A vacuum gripper on an appliance line picks up trim pieces with suction cups. This cup handles pieces of up to 0.35 kg.

- It pushes by hand onto a barb 5.6 mm in diameter, which stands 11.5 mm down from the gripper's flat face. Air is drawn through the barb at 80 kPa.
- It lifts straight up with a safety factor of 2.
- The clear spot on the work is 20 mm across.
- It takes up 6 mm of height difference and springs back when vented.
- The barb must never touch the work, and painted faces must not be marked.
- The air is at 0 to 50 °C.
- 20,000 are needed a year.

Lifting 0.35 kg with a factor of 2 takes 6.9 N, or 86 mm² at 80 kPa: a circle of 10.5 mm. I expect a pulled lip to seal on only 0.72 of its diameter, so it needs 14.5 mm. I make it 16 mm.

The travel comes from a bellows with one fold, 17.5 mm across, over a waist 8.5 mm inside. Its walls are 0.8 mm, with inside bends of 0.6 mm radius. I count on 8 mm of stroke, to be tested. The roof stands 11.5 mm above the lip, so the barb then ends 3.5 mm clear of the work. The 9.5 mm neck is wider than the waist and can't slip through it.

The bore is 4.5 mm, which the barb stretches by a quarter, inside a neck wall of 2.5 mm. A small chamfer starts the barb.

Soft TPE, injection moulded, gives wall, spring and seal in one piece. It is fed at the top of the neck, away from the lip.

CAD program (CadQuery, mm):

```python
"""Cup 16."""

import math
import cadquery as cq


class Cup:
    """Sizes of one cup: diameters, and heights above the lip plane."""

    lip = 16
    fold = 17.5
    fold_z = 8
    neck = 9.5
    shoulder_z = 12.5  # where the blend from the upper cone ends and the neck begins
    height = 23
    edge = 0.6  # radius round the top of the neck
    bore = 4.5
    neck_length = 11.5  # from the top down to the roof of the bellows
    roof = 8.2  # flat round the bore
    waist = 8.5  # inside
    waist_z = 3.2
    wall = 0.8  # returning wall
    cone_wall = 0.8  # upper cone at the fold
    bend = 0.6  # inside radius of fold and waist, and half that of the shoulder
    rim = 0.6  # height of the lip's edge
    land = 0.5  # flat on which the lip stands


LEAD_IN = 0.3  # chamfer at the mouth of a push-on bore


def tangent(a, b):
    """Ends of the straight wall between two bends (r, z, radius); the radius is negative where the outline turns right."""
    slope = math.atan2(b[1] - a[1], b[0] - a[0]) - math.asin((b[2] - a[2]) / math.dist(a[:2], b[:2]))
    return [cq.Vector(r + radius * math.sin(slope), z - radius * math.cos(slope)) for r, z, radius in (a, b)]


def half_section(*bends):
    """A half section in the XZ plane: straight walls that run round bends (r, z, radius); radius 0 is a corner."""
    section = cq.Workplane("XZ").moveTo(*bends[0][:2])
    for a, b in zip(bends, bends[1:]):
        start, end = tangent(a, b)
        if a[2]:
            section = section.tangentArcPoint(start, relative=False)
        section = section.lineTo(end.x, end.y)
    return section.close()


def outer_bends(cup):
    """Waist, fold and shoulder as the outside has them."""
    outer = cup.bend + cup.wall
    waist = (cup.waist / 2 + outer, cup.waist_z, -cup.bend)
    fold = (cup.fold / 2 - outer, cup.fold_z, outer)
    shoulder = (cup.neck / 2 + 2 * cup.bend, cup.shoulder_z, -2 * cup.bend)
    return waist, fold, shoulder


def outside_section(cup):
    """Lip, waist, fold, upper cone and neck, solid to the axis."""
    top_edge = (cup.neck / 2 - cup.edge, cup.height - cup.edge, cup.edge)
    return half_section((0, 0, 0), (cup.lip / 2, 0, 0), (cup.lip / 2, cup.rim, 0), *outer_bends(cup), top_edge, (0, cup.height, 0))


def room_section(cup):
    """The room inside the bellows, from the lip up to the roof."""
    waist, fold, shoulder = outer_bends(cup)
    returning, cone = [(end - start).normalized() for start, end in (tangent(waist, fold), tangent(fold, shoulder))]
    crease = cq.Vector(*fold[:2]) - returning * ((cup.cone_wall - cup.wall) / returning.cross(cone).z)
    roof_z = cup.height - cup.neck_length
    return half_section((0, 0, 0), (cup.lip / 2 - cup.land, 0, 0), (*waist[:2], -cup.bend - cup.wall),
                        (crease.x, crease.y, cup.bend), (cup.roof / 2, roof_z, 0), (0, roof_z, 0))


def bellows(cup):
    """The hollow body of a cup."""
    room = room_section(cup).revolve(360, (0, 0), (0, 1))
    return outside_section(cup).revolve(360, (0, 0), (0, 1)).cut(room)


def mouth(cup):
    """Diameter of the lead-in at the top of a push-on bore."""
    return cup.bore + 2 * min(LEAD_IN, cup.bore / 10)


cup = Cup()

result = (
    bellows(cup)
    .faces(">Z")
    .workplane(origin=(0, 0, cup.height))
    .cskHole(cup.bore, mouth(cup), 90)
)
```
